- Sits between a hot aluminium crankcase and the carburettor's neck, and keeps heat from the methanol fuel.
- Socket in the case: 14.0 mm bore, 8 mm deep.
- Neck: 12.0 mm diameter, with a 17 mm shoulder that may stand up to 1 mm above the socket's face.
- An O-ring of 1.5 mm cord lies on the socket's floor and must be held to 1.2 mm height.
- Two steel clamps press on the side of the neck, inside the socket, and hold the carburettor.
- Temperature up to 150 °C; fuel and oil all round.
- 4,000 a year.

Only 1 mm of wall fits between neck and socket, so the material has to do the work. Phenolic laminate conducts a few hundred times less than aluminium, and it doesn't soften at 150 °C as most plastics would under a steel clamp.

It is a turned sleeve, 13.90 mm outside before it goes on the neck, and slides into the socket by hand. The bore is 11.94 mm, a 0.06 mm press on the neck, which makes it stay with the carburettor when that is taken off.

The outside has to allow for that press, which stretches the thin wall: the outside grows by about 0.055 mm to 13.955 mm, which leaves about 0.045 mm of play in the socket. A sleeve turned to 13.96 mm would grow to 14.015 mm, 0.015 mm more than the socket's bore, and wouldn't slide in.

A flange 17 mm across and 0.7 mm thick separates the shoulder from the socket's face; without it, metal would touch metal there. Below the flange the sleeve is 6.8 mm long. Its end stops 1.2 mm above the socket's floor and helps to squeeze the O-ring by 20 %.

The model, in FreeCAD:

```python
"""Insulator.

Z runs up the neck, away from the case; z = 0 is 8.5 mm above the socket's face.
SOCKET_TOP, SOCKET_FLOOR and SLIDE_AT count along the same line from the crank's axis.
"""

import FreeCAD as App
import Part
from FreeCAD import Vector

SOCKET_TOP = 21
SOCKET_FLOOR = 13
SLIDE_AT = 29.5
NECK_D, INSULATOR_D, INSULATOR_FLANGE = 12, 13.9, 0.7  # the insulator keeps the case's heat from the fuel; pressed on the neck, it grows to 13.955
SHOULDER_Z = SOCKET_TOP - SLIDE_AT + INSULATOR_FLANGE
NECK_Z = SOCKET_FLOOR - SLIDE_AT + 0.1
INSULATOR_BORE = NECK_D - 0.06

sleeve = Part.makeCylinder(
    INSULATOR_D / 2,
    SHOULDER_Z - INSULATOR_FLANGE - (NECK_Z + 1.1),
    Vector(0, 0, NECK_Z + 1.1),
)
flange = Part.makeCylinder(17 / 2, INSULATOR_FLANGE, Vector(0, 0, SHOULDER_Z - INSULATOR_FLANGE))
bore = Part.makeCylinder(INSULATOR_BORE / 2, SHOULDER_Z - NECK_Z + 1, Vector(0, 0, NECK_Z))
insulator = sleeve.fuse(flange).cut(bore)

result = insulator
Part.show(result)
```
